Design the base of a 5 kg laboratory balance; 4,000 a year. Datum: bench level, centre line, y rearward from 19 mm ahead of the pan's axis.
- Feet: M6 studs at (±84.5, -61) with 40 mm wheels, tops at z 11.5, adjustable ±3; a 16 mm pad at (0, 150), top at z 3. Sideways pushes must not topple it.
- Housing: 2.5 mm walls, 202 wide, y -174 to 175, narrowing to 164 at the nose. Joint at z 35, rising to 68 behind y 115, falling to 28 at the nose. M4 at (±85, -25) and (±85, 130), z 28.
- Weighing cell: M4 from below at (0, 5) and (±28, 76), z 23. Its cover: M3 at (±51, 16), z 23. An 11 mm tool reaches (0, 129).
- Board, underside z 28: M3 at (-71, 149), (-30, 148), (27, 148), (72, 149), (72, 37). Rear sockets at x -60, -41, -17, 10, 48.
- Indoors, dripping water.

So many seats at set heights, 4,000 times a year, call for a die casting. I use A380, with a 3 mm floor and bosses that rise from it to each seat. One slide in the tool forms the socket windows in the rear wall. Powder coat covers the outside; threads and seats stay bare, so that the metal parts screwed to it share one earth.

Shallow round recesses leave room above the wheels. Each stud runs in a 13 mm boss with 13 mm of thread, so 10 mm still hold when the wheel is 3 mm out. Three feet don't rock, but a push at a rear corner acts outside their triangle. Two hollow cast feet at (±52, 138) hang 2.5 mm over the bench and catch it.

Along the front and the sides of the joint, a lip 2.5 mm high stands inside the housing with 0.55 mm of play. It places the housing and turns drips away. The chassis screws sit in wells from below, and inside corners at the floor have 1 mm radii.

CAD program (CadQuery, mm):

```python
"""Base."""

from math import radians, tan
import cadquery as cq

SIDES = (-1, 1)
PITCH = {1.6: 0.35, 3: 0.5, 4: 0.7, 6: 1.0}
CLEAR = {1.6: 1.8, 2.2: 2.5, 3: 3.4, 4: 4.5}
draft = 1.5
short_draft = 3
half_w, nose_y, rear_y = 101, -174, 175
nose_half_w, waist, shoulder_y = 82, (89, -98), -81
nose_lean = 5
nose_r, waist_r, shoulder_r, rear_r = 10, 12, 18, 12
base_z, floor_z, belt_z, seam_z, top_z = 17, 20, 27, 35, 84
keel_angle = 25
ramp_y, panel_y, panel_lean, panel_z = -90, 115, 4, 68
wall, rim, lip_h, lip_gap, root_r = 2.5, 4.8, 2.5, 0.55, 1
well_spots = [(s * 85, y) for s in SIDES for y in (-25, 130)]
well_z = 28
boss_z = 23  # seats of chassis and cell cover
access_d = 12
foot_spots = [(s * 84.5, -61) for s in SIDES]
wheel_d = 40
foot_recess_z, foot_boss_z = 20, 33
rear_foot, pad_d, pad_h = (0, 150), 16, 3
safety_spots, safety_d, safety_gap = [(s * 52, 138) for s in SIDES], 18, 2.5  # clear the bench while it is levelled, and catch the balance if it is pushed over
chassis_spots = [(0, 5), (-28, 76), (28, 76)]
stop_y = 129
board_t = 1.6
cover_spots = [(s * 51, 16) for s in SIDES]
main_z, main_thread = 28, 6
main_spots = [(-71, 149), (-30, 148), (27, 148), (72, 149), (72, 37)]
ports = {
    "barrel 5.5 x 2.1": (-60, 5.55, 10.6, 12.6),
    "USB-C": (-41, 1.7, 14.2, 8.2),
    "USB-A": (-17, 3.55, 14.7, 8.6),
    "RJ45": (10, 6.8, 17.6, 15.1),
    "D-sub 9": (48, 6.3, 32.4, 14.1),
}


def outline(corners, z=0):
    """A wire through corners (u, v) or (u, v, radius), at a height."""
    wire = cq.Wire.makePolygon([cq.Vector(c[0], c[1], 0) for c in corners], close=True)
    for u, v, r in (c for c in corners if len(c) > 2):
        corner = min(wire.Vertices(), key=lambda p: (p.X - u) ** 2 + (p.Y - v) ** 2)
        wire = wire.fillet2D(r, [corner])
    return wire.moved(cq.Location((0, 0, z)))


def mirrored(right):
    """The corners of an outline whose right half is given."""
    return right + [(-u, *rest) for u, *rest in reversed(right)]


def centred(size, at, r):
    """The corners of a rounded rectangle."""
    (w, h), (u, v) = size, at
    return [(u + i * w / 2, v + j * h / 2, r) for i, j in ((-1, -1), (1, -1), (1, 1), (-1, 1))]


def shrunk(corners, d):
    """The corners (u, v, radius) of a counterclockwise outline, moved inward by d."""
    points = [cq.Vector(u, v, 0) for u, v, _ in corners]
    moved = []
    for k, (u, v, r) in enumerate(corners):
        before = (points[k] - points[k - 1]).normalized()
        after = (points[(k + 1) % len(points)] - points[k]).normalized()
        reach = d / (1 + before.dot(after))
        convex = before.cross(after).z > 0
        moved.append((
            u - (before.y + after.y) * reach,
            v + (before.x + after.x) * reach,
            r - d if convex else r + d))
    return moved


def prism(corners, start, end, taper, plane="XY"):
    """A solid from one level of a plane to another, narrowing by the taper."""
    inward = abs(end - start) * tan(radians(taper))
    solid = cq.Solid.makeLoft([outline(corners, start), outline(shrunk(corners, inward), end)], True)
    return solid.moved(cq.Location(cq.Plane.named(plane)))


def discs(spots, d, start, end, taper):
    """Round bosses or holes from one level to another, narrowing by the taper."""
    height = abs(end - start)
    disc = cq.Solid.makeCone(
        d / 2, d / 2 - height * tan(radians(taper)), height,
        cq.Vector(0, 0, start), cq.Vector(0, 0, 1 if end > start else -1))
    return cq.Compound.makeCompound([disc.moved(cq.Location((x, y, 0))) for x, y in spots])


def bores(spots, d, start, end):
    """Straight holes from one level to another."""
    return cq.Workplane("XY", origin=(0, 0, start)).pushPoints(spots).circle(d / 2).extrude(end - start)


def across(corners, half=150):
    """Extrudes a side view (y, z) across the balance."""
    solid = cq.Solid.extrudeLinear(outline(corners), [], cq.Vector(0, 0, 2 * half))
    return solid.moved(cq.Location(cq.Plane.named("YZ", (-half, 0, 0))))


def tapped(spots, d, start, end):
    """Blind threads; the drill goes three pitches further."""
    way, core = (1 if end > start else -1), (d - PITCH[d]) / 2
    floor = end + way * 3 * PITCH[d]
    hole = (
        cq.Workplane("XZ")
        .polyline([(0, start), (d / 2, start), (d / 2, end), (core, end), (core, floor), (0, floor + way * core * 0.6)])
        .close()
        .revolve(360, (0, 0, 0), (0, 1, 0))
        .val()
    )
    return cq.Compound.makeCompound([hole.moved(cq.Location((x, y, 0))) for x, y in spots])


def roots(part, z):
    """The inside corners where walls and bosses stand on the faces of one level."""
    floors = [f for f in part.faces("+Z").vals() if abs(f.Center().z - z) < 0.01]
    walls = [edge for f in part.faces().vals() if f.Center().z > z + 0.01 for edge in f.Edges()]
    return [edge for f in floors for edge in f.Edges() if any(edge.isSame(other) for other in walls)]


def plan(z, inset=0, nose_z=None):
    """The corners of the body at a height: all walls lean in, those of the nose more."""
    rise = ((nose_z or z) - belt_z) / (top_z - belt_z)
    i, lean = inset + (z - belt_z) * tan(radians(draft)), nose_lean * rise
    return mirrored([
        (nose_half_w - i - lean, nose_y + i, nose_r - inset),
        (waist[0] - i - lean, waist[1] + i / 2, waist_r + inset),
        (half_w - i, shoulder_y + i / 2, shoulder_r - inset),
        (half_w - i, rear_y - i, rear_r - inset)])


def skin(inset=0):
    wires = [outline(plan(z, inset), z) for z in (belt_z, top_z)]
    return cq.Workplane(obj=cq.Solid.makeLoft(wires, True))


def seam():
    """The side view of all that lies under the joint between base and housing."""
    far = 250
    return [(-far, 0), (far, 0), (far, panel_z), (panel_y + panel_lean, panel_z, 4), (panel_y, seam_z, 2),
            (ramp_y, seam_z), (nose_y + 2 * nose_r, belt_z + 1), (-far, belt_z + 1)]


lip = [(nose_y, 0), (panel_y + 5, 0), (panel_y + 5, seam_z + lip_h), (ramp_y, seam_z + lip_h), (nose_y + 2 * nose_r, belt_z + 1 + lip_h), (nose_y, belt_z + 1 + lip_h)]
depth = panel_z + 2 - belt_z
inside, mouth = (plan(belt_z, inset, seam_z + lip_h) for inset in (rim, rim - depth * tan(radians(draft))))

base = (
    skin()
    .intersect(across(seam()))
    .union(skin(wall + lip_gap).intersect(across(lip)))
    .union(prism(plan(belt_z), belt_z, base_z, keel_angle))
    .cut(cq.Solid.makeLoft([outline(inside, belt_z), outline(mouth, belt_z + depth)], True))
    .cut(prism(inside, belt_z, floor_z, keel_angle))
)

# Recesses and threaded bosses for the levelling feet
foot_pads = cq.Workplane(obj=discs(foot_spots, wheel_d + 10, floor_z, foot_recess_z + 3, short_draft))
base = (
    base
    .union(foot_pads.intersect(prism(plan(belt_z, 2), belt_z, base_z, keel_angle)))
    .cut(discs(foot_spots, wheel_d + 6, base_z, foot_recess_z, 10))
    .union(discs(foot_spots, 13, floor_z, foot_boss_z, short_draft))
)

# Hollow boss of the rear foot
base = (
    base
    .union(discs([rear_foot], pad_d + 8, base_z, pad_h, 10))
    .cut(discs([rear_foot], pad_d + 3, floor_z, pad_h + 3, 10))
    .union(discs(safety_spots, safety_d, base_z, safety_gap, 10))
    .cut(discs(safety_spots, safety_d - 2 * wall, floor_z, safety_gap + 3, 10))
    .cut(discs([(0, stop_y)], access_d, base_z, floor_z, short_draft))
)

# Seats of the chassis, with wells for its screws, and bosses
base = (
    base
    .union(discs(chassis_spots, 15, floor_z, boss_z, short_draft))
    .cut(discs(chassis_spots, 9.5, base_z, boss_z - 3, short_draft))
    .cut(discs(chassis_spots, CLEAR[4] + 0.3, boss_z, boss_z - 3, short_draft))
    .union(discs(well_spots, 9.5, floor_z, well_z, short_draft))
    .union(discs(cover_spots, 7, floor_z, boss_z, short_draft))
    .union(discs(main_spots, 7, floor_z, main_z, short_draft))
)
for x, height, w, h in ports.values():
    opening = centred((w, h), (x, main_z + board_t + height), 1)
    base = base.cut(prism(opening, -rear_y, -(rear_y - rim - 1.5), short_draft, "XZ"))
base = base.newObject(roots(base, floor_z)).fillet(root_r)

result = (
    base
    .cut(bores(foot_spots, 6, foot_boss_z, foot_recess_z))
    .cut(bores(well_spots, 4, well_z, base_z))
    .cut(bores(cover_spots, 3, boss_z, base_z))
    .cut(tapped(main_spots, 3, main_z, main_z - main_thread))
)
```
